Your part carries the encoder's glass disc on the tail of a motor shaft, and clamps the rear bearing's inner ring. Measure from that ring's rear face, going rearward.

The ring is 10 mm in the bore and 15.1 outside. The shaft's tail, 10.004 mm across, ends at 2.0 and has an M3 thread. A fixed plate with a 21 mm bore surrounds you from 0 to 1.5. The disc is 28 × 14 × 0.7 mm and must lie between 2.5 and 3.2; a ring magnet, 17 × 14 × 1 mm, lies on it. A circuit board starts at 5.2, with an 8 mm hole on the axis for a screw's head.

The disc will be nudged true to 2 µm while the shaft turns, then glued, and it must never shift afterwards. The shaft may be pulled outward with 98 N and turns at up to 6,500 rpm. 60,000 a year.

What counts here is that the disc's seat runs true to the shaft. So the hub is turned from 6061-T6 bar, with bore, clamping face, disc face and pilot cut in one chucking.

It is a cup over the shaft's tail, 4.2 mm long. Its bore is 10.03 mm, and retaining compound fills the play so that nothing can creep. The floor starts 2.4 mm in, 0.4 mm past the end of the tail. The M3 screw therefore pulls the rim against the bearing ring and not against the shaft. The rim is 14 mm across, inside the ring's 15.1.

The disc lies on a 19 mm flange, 1.1 mm thick, which passes the fixed plate's 21 mm bore. The pilot behind it is 13.8 mm in a 14 mm hole. That gives 0.1 mm a side to nudge the disc, and the ring magnet goes on the same pilot.

CAD program (build123d, mm):

```python
"""Encoder hub. The bearing ring's rear face lies at z = 11.2, and rearward is -z."""

from build123d import *

COVER_H = 11.2
REAR_BEARING, REAR_Z = (10, 26, 8, 15.1), COVER_H  # 6000-2RS C3, fixed both ways
HUB_D, HUB_FLANGE_D, HUB_FLANGE_T, HUB_FLOOR = 14, 19, 1.1, 1.8
DISC_BORE = 14
DISC_T = 0.7
DISC_Z = 8
DISC_PLAY = 0.2
HUB_Z, HUB_BORE = 7, REAR_BEARING[0] + 0.03
CLEAR = {1.6: 1.8, 2: 2.4, 2.5: 2.9, 3: 3.4}  # clearance holes


def half_section(points):
    """Radius and height of a turned shape."""
    with BuildSketch(Plane.XZ) as section:
        with BuildLine():
            Polyline(*points, close=True)
        make_face()
    return section.sketch


def hub_profile():
    """Outside of the hub, from the screw's seat to the face that clamps the bearing."""
    pilot, under, c = (DISC_BORE - DISC_PLAY) / 2, DISC_Z + DISC_T, 0.3
    return [(pilot - c, HUB_Z), (pilot, HUB_Z + c), (pilot, under), (HUB_FLANGE_D / 2, under), (HUB_FLANGE_D / 2, under + HUB_FLANGE_T),
            (HUB_D / 2, under + HUB_FLANGE_T), (HUB_D / 2, REAR_Z)]


bore, floor, c = HUB_BORE / 2, HUB_Z + HUB_FLOOR, 0.3
with BuildPart() as hub:
    revolve(half_section([(CLEAR[3] / 2, HUB_Z), *hub_profile(), (bore + c, REAR_Z), (bore, REAR_Z - c), (bore, floor), (CLEAR[3] / 2, floor)]), Axis.Z)

result = hub.part
```
